The top of a laboratory bath closes the cabinet and carries the tank and the pump head. Lengths run forward from the cabinet's centre.

- Cabinet: -213.3 to 214.5 long, 389.8 mm wide. Its panels end 12.5 mm below the top surface. They are fitted afterwards, from at most 13 mm lower, and spills must run off outside them.
- M4 side screws: at 204 and -205, 17.5 mm below the top.
- Access for racks at 25.5. A lid's centring plate, 114 × 215 mm with 24.5 mm corners, drops in there.
- Pump set, lifted out at -115: 106 × 152 mm, corners 38 mm. Once it is in place, a tube bend 28 mm to one side reaches back to -170.6 at this sheet. Its head stands on four M4 studs, pressed into this sheet from below, at -168 and -62, ±68 mm sideways.
- Tank: mouth 280 × 250 mm, centred at -38, hung from twelve M3 studs.
- Load: about 300 N with an 8 kg flask, up to 150 N on one screw.
- Hot oil, water and glycol, cleaned often. 2,000 a year.

Liquid drips on this surface and people wipe it often, so it is brushed 304 sheet, 1.2 mm thick, laser-cut, folded and passivated.

All four edges turn down 25 mm. This skirt stiffens the sheet and laps the panels by 12.5 mm, so spills fall outside, except at the corners. A deeper lap than 13 mm would stop the panels going in. The skirt's corners close to about 0.3 mm without welding. Above that gap, where the bends end, a 2.4 mm square notch stays open at each corner, only 0.8 mm beyond the side panels' ends. A drop of water is 4 to 5 mm wide and can land on their edge or inside, so the corners as drawn miss the need: each notch must be filled with TIG weld and ground flush before the sheet is passivated.

The rack opening is 115 × 216 mm, 0.5 mm clear all round the lid's centring plate. The pump opening is 112 × 156 mm with 40 mm corners. Its rear edge clears the tube bend by 0.4 mm. Square corners would swallow the head's stud holes; these leave 5.6 mm of metal beside them. Both openings lie inside the tank's mouth, so drips fall back into the bath.

The tank's studs are welded to the underside and need no holes. At the side screws, 150 N on an M4 thread's stress area of 8.8 mm² is 17 MPa. How far the sheet sags under a flask has to be tested.

The part in FreeCAD (millimetres):

```python
"""Deck."""

import math

import FreeCAD as App
import Part
from FreeCAD import Vector

X, Y, Z = Vector(1, 0, 0), Vector(0, 1, 0), Vector(0, 0, 1)
BOTH = (-1, 1)
T = 1.2
M4_CLEAR = 4.8
DECK_L, DECK_W, DECK_Z, SKIRT = 433, 393, 492, 25
LID_L, LID_W, LID_X, LID_R = 137, 250, 27.5, 25
PUMP_X = -115
DECK_AT = Z * DECK_Z
DECK_SCREWS = {s: [(Vector(x, s * DECK_W / 2, 474.5), Y * s) for x in (204, -205)] for s in BOTH}
DECK_STUDS = [(Vector(x, 68 * s, DECK_Z - T), Z) for x in (-168, -62) for s in BOTH]


def pegs(spots, d, start, end):
    return [Part.makeCylinder(d / 2, end - start, p + way * start, way) for p, way in spots]


def holes(spots, d=M4_CLEAR, start=-3, end=3):
    return pegs(spots, d, start, end)


def flange(a, b, height, t, r, lap=0):
    """A bend and its leg on the edge a-b of a sheet that lies to the left of it."""
    edge = b - a
    along = Vector(edge).normalize()
    out = along.cross(Z)

    def at(x, y):
        return a + out * x + Z * y

    def arc(radius):
        c = radius * math.sqrt(0.5)
        return Part.Arc(at(0, r + t - radius), at(c, r + t - c), at(radius, r + t)).toShape()

    bend = Part.Face(Part.Wire([
        arc(r + t),
        Part.LineSegment(at(r + t, r + t), at(r, r + t)).toShape(),
        arc(r),
        Part.LineSegment(at(0, t), at(0, 0)).toShape(),
    ])).extrude(edge)
    corners = [at(r, r + t), at(r + t, r + t), at(r + t, height), at(r, height)]
    corners = [p - along * lap for p in corners]
    leg = Part.Face(Part.makePolygon(corners + corners[:1])).extrude(edge + along * (2 * lap))
    return bend.fuse(leg)


def tray(length, width, t, walls, r=None, lap=0):
    """A folded sheet by its outside sizes; walls are the heights at its -y, +x, +y and -x edges."""
    r = r or t
    y0, x1, y1, x0 = (half - (r + t if h else 0) for half, h in zip((width / 2, length / 2) * 2, walls))
    corners = [Vector(-x0, -y0, 0), Vector(x1, -y0, 0), Vector(x1, y1, 0), Vector(-x0, y1, 0)]
    sheet = Part.makeBox(x0 + x1, y0 + y1, t, corners[0])
    flanges = [flange(corners[k], corners[(k + 1) % 4], h, t, r, lap) for k, h in enumerate(walls) if h]
    return sheet.multiFuse(flanges).removeSplitter()


def opening(x, length, width, r):
    """A cutter through the sheet with rounded corners, centred at x."""
    box = Part.makeBox(length, width, T, Vector(x - length / 2, -width / 2, -T))
    return box.makeFillet(r, [e for e in box.Edges if e.BoundBox.ZLength > T / 2])


deck = tray(DECK_L, DECK_W, T, [SKIRT] * 4, lap=1).rotated(Vector(0, 0, 0), X, 180)

# openings under the head and the lid
deck = deck.cut([
    opening(PUMP_X, 112, 156, 40),
    opening(LID_X - 2, LID_L - 22, LID_W - 34, LID_R),
])

drills = holes(DECK_SCREWS[-1] + DECK_SCREWS[1]) + holes(DECK_STUDS, 4)
result = deck.cut([drill.translated(DECK_AT * -1) for drill in drills])
Part.show(result)
```
